- Part of a gas-loaded hydraulic cylinder that balances a robot's arm: it takes the oil's pressure and pulls on the rod.
- Datum: the rod's shoulder, 38 mm across. From there the rod has a 24 mm neck for 4 mm, then an M27 × 2 thread to 28.5 mm.
- Cylinder bore: 80 mm, ground. At the short end of the stroke there are 36 mm between the shoulder and the cylinder's bottom.
- To be carried: one U-cup for an 80 × 70 × 8 mm groove, two guide strips 5.6 mm wide and 1.55 mm thick, and an O-ring of 24 × 3 mm against leaks along the thread.
- Pressure on the rod's side only: up to 243 bar in use, 300 bar at worst, or 113 kN.
- Annual need: 600.

The piston is 32 mm long, which fits the 36 mm available. Its outside is 79.6 mm, so 0.2 mm all round keeps steel off the bore; the guide strips do the sliding. That makes a hard surface needless, and plain C45 turned from bar is enough.

The U-cup sits in the middle with a guide strip on each side. The land that backs it is 3.4 mm thick and stands only 1.35 mm above the floor of the strip's groove. At 300 bar it bends with 6 × (30 × 1.35² / 2) / 3.4² = 14 MPa, which C45 carries easily.

The M27 × 2 thread engages over 24.5 mm. It carries more than the rod's pull, because oil also creeps between the shoulder and the piston as far as the O-ring: at 300 bar up to 30 × π / 4 × (80² − 24²) = 137 kN. Counting half of the thread's length as solid, this shears it with about 139 MPa. C45 yields in shear at about 175 MPa, so it holds. Where the rod's neck leaves room, the thread gives way to a recess 28.8 mm wide and 4 mm deep. It holds the O-ring against the shoulder, on the pressure side.

The part in FreeCAD (millimetres):

```python
"""Piston. Its face toward the cylinder's bottom lies on z = 0; the rod's shoulder meets it at z = 32."""

import FreeCAD as App
import Part
from FreeCAD import Vector


def turned(profile):
    """Revolves a half section (radius, z) about the frame's z."""
    points = [Vector(r, 0, z) for r, z in profile]
    face = Part.Face(Part.makePolygon(points + points[:1]))
    return face.revolve(Vector(0, 0, 0), Vector(0, 0, 1), 360)


BORE_D = 80
GROOVE_WIDTH = 4
GLANDS = {"Piston seal": (BORE_D / 2, 35, 8), "Piston guide": (BORE_D / 2, 38.45, 5.6)}
PISTON_GLANDS = [("Piston guide", 3), ("Piston seal", 12), ("Piston guide", 23.4)]
PISTON_R = BORE_D / 2 - 0.2


def grooved(radius, depth, z, width):
    """Four corners of a groove that starts at z."""
    return [(radius, z), (radius - depth, z), (radius - depth, z + width), (radius, z + width)]


def glands(radius, grooves):
    return [corner for name, z in grooves for corner in grooved(radius, radius - GLANDS[name][1], z, width=GLANDS[name][2])]


PISTON_LENGTH = 32
PISTON = [(13.5, 0), (39, 0), (PISTON_R, 1), *glands(PISTON_R, PISTON_GLANDS), (PISTON_R, PISTON_LENGTH - 1), (39, PISTON_LENGTH),
          (14.9, PISTON_LENGTH), (14.4, PISTON_LENGTH - 0.8), (14.4, PISTON_LENGTH - GROOVE_WIDTH), (13.5, PISTON_LENGTH - GROOVE_WIDTH)]

result = turned(PISTON)
Part.show(result)
```
